Bottom closure of a pan-tilt camera on a tank crawler, and the face by which the camera is mounted. One per machine, 12 a year.

- Origin: camera axis at the mounting face, z into the camera.
- Barrel above: outside 89 mm, bore 74 mm, its end face at z = 8.
- Inside the barrel, the room up to z = 14 is free. Leads run just above it, and the pan motor's back is at z = 18.
- Support: a shelf 12 mm thick with four 5.5 mm holes at x = ±21, y = 0 and 16. It covers everything from y = -14 upward.
- One M12 x 1 bulkhead connector with an 18 mm hexagon must enter from below.
- Load: a 3 kg camera with its centre 120 mm up, leaning up to 68° along x.
- Sealed against 2 m of alkaline water.

Only the strip beyond the shelf's edge is open to the connector. At y = -26 its hexagon's corner clears the shelf by 1.6 mm.

The base is turned from 6061 and then drilled and tapped. Its rim is 89 mm across and 8 mm thick, flush with the barrel. A 73.95 mm spigot enters the bore for 6 mm and carries an O-ring in a radial groove, so the seal doesn't depend on screw tension. Six countersunk M3 screws on an 81.2 mm circle pass through the rim into the middle of the barrel's wall.

Rim and spigot make 14 mm of metal. The four M5 threads end blind in it with about 3 mm to spare. Leaning fully, the camera pulls 3.3 N m / 42 mm = 78 N on two of them.

Above about pH 9 alkaline water eats bare 6061, and an anodised skin too, and with them the face under the connector's O-ring. So the underside, the countersinks and the rim's edge get an epoxy coat of 0.1 mm, which withstands alkali, smooth under that O-ring. Spigot, joint face and threads are masked and stay bare; the rim's joint and all screws are set in sealant. Where the coat is scratched through, it is touched up before the next tank.

In a countersink the coat lifts a screw's head by 0.14 mm, which is 0.04 mm more than it adds to the underside, and four of the six heads lie under the shelf. The countersinks are therefore cut 0.1 mm wider, and the heads stay flush.

The barrel's designer is asked for the same 0.1 mm coat on its outside. It keeps the rim flush with the barrel, and the water from eating its way into the joint from above.

The part in FreeCAD (millimetres):

```python
"""Camera base."""

import math
import FreeCAD as App
import Part
from FreeCAD import Vector

PITCH = {1.6: 0.35, 2.5: 0.45, 3: 0.5, 4: 0.7, 5: 0.8, 6: 1, 8: 1.25, 10: 1.5}
CLEAR = {1.6: 1.8, 2.5: 2.9, 3: 3.4, 4: 4.5, 5: 5.5, 6: 6.6, 8: 9, 10: 11}
COUNTERSINK = 2.24  # ISO 10642 head, in diameters
COAT = 0.1  # epoxy on underside, countersinks and rim's edge; the part is drawn without it
GROOVE_W = 2
GROOVE_DEEP = 1.15
SOCKET_THREAD = 12
CAMERA_SCREWS = [(x, y) for x in (-21, 21) for y in (0, 16)]
BARREL_D = 89
BARREL_BORE = 74
BASE_RIM = 8
BASE_TOP = 14
CAMERA_PORT_Y = -26
BASE_PCD = 81.2


def polar(r, degrees):
    return r * math.cos(math.radians(degrees)), r * math.sin(math.radians(degrees))


def circle_of(pcd, count, start=45):
    return [polar(pcd / 2, start + 360 * k / count) for k in range(count)]


def spun(outer):
    """A round piece from points (diameter, z), rising in z."""
    path = [(0, outer[0][1]), *outer, (0, outer[-1][1])]
    points = [Vector(d / 2, 0, z) for d, z in path]
    face = Part.Face(Part.makePolygon(points + points[:1]))
    return face.revolve(Vector(0, 0, 0), Vector(0, 0, 1), 360)


def placed(tool, spots):
    return [tool.translated(Vector(x, y, 0)) for x, y in spots]


def tapped(spots, m, grip):
    """Blind threads for screws that enter by grip."""
    thread = round(grip + 1.5 * PITCH[m] + 0.1, 1)
    depth = round(thread + 1.5 * PITCH[m] + 0.15, 1)
    core = m - PITCH[m]
    return placed(spun([(m, 0), (m, thread), (core, thread), (core, depth)]), spots)


def tapped_through(spots, m, depth):
    return placed(Part.makeCylinder(m / 2, depth), spots)


def countersunk(spots, m, depth):
    d = CLEAR[m]
    sink = COUNTERSINK * m + COAT  # wider, so that the head is flush on the coat
    return placed(spun([(sink, 0), (d, (sink - d) / 2), (d, depth)]), spots)


def gland_groove(d, z):
    """Points of a radial O-ring groove that begins at z."""
    return [(d, z), (d - 2 * GROOVE_DEEP, z), (d - 2 * GROOVE_DEEP, z + GROOVE_W), (d, z + GROOVE_W)]


BASE_SCREW_SPOTS = circle_of(BASE_PCD, 6, 0)

spigot = BARREL_BORE - 0.05
base = spun([
    (BARREL_D - 2 * 0.3, 0),
    (BARREL_D, 0.3),
    (BARREL_D, BASE_RIM - 0.3),
    (BARREL_D - 2 * 0.3, BASE_RIM),
    (spigot, BASE_RIM),
    *gland_groove(spigot, BASE_RIM + 2.2),
    (spigot, BASE_TOP - 0.5),
    (spigot - 2 * 0.5, BASE_TOP),
])
base = base.cut(
    countersunk(BASE_SCREW_SPOTS, 3, BASE_RIM)
    + tapped(CAMERA_SCREWS, 5, 8)
    + tapped_through([(0, CAMERA_PORT_Y)], SOCKET_THREAD, BASE_TOP)
)

result = base
Part.show(result)
```
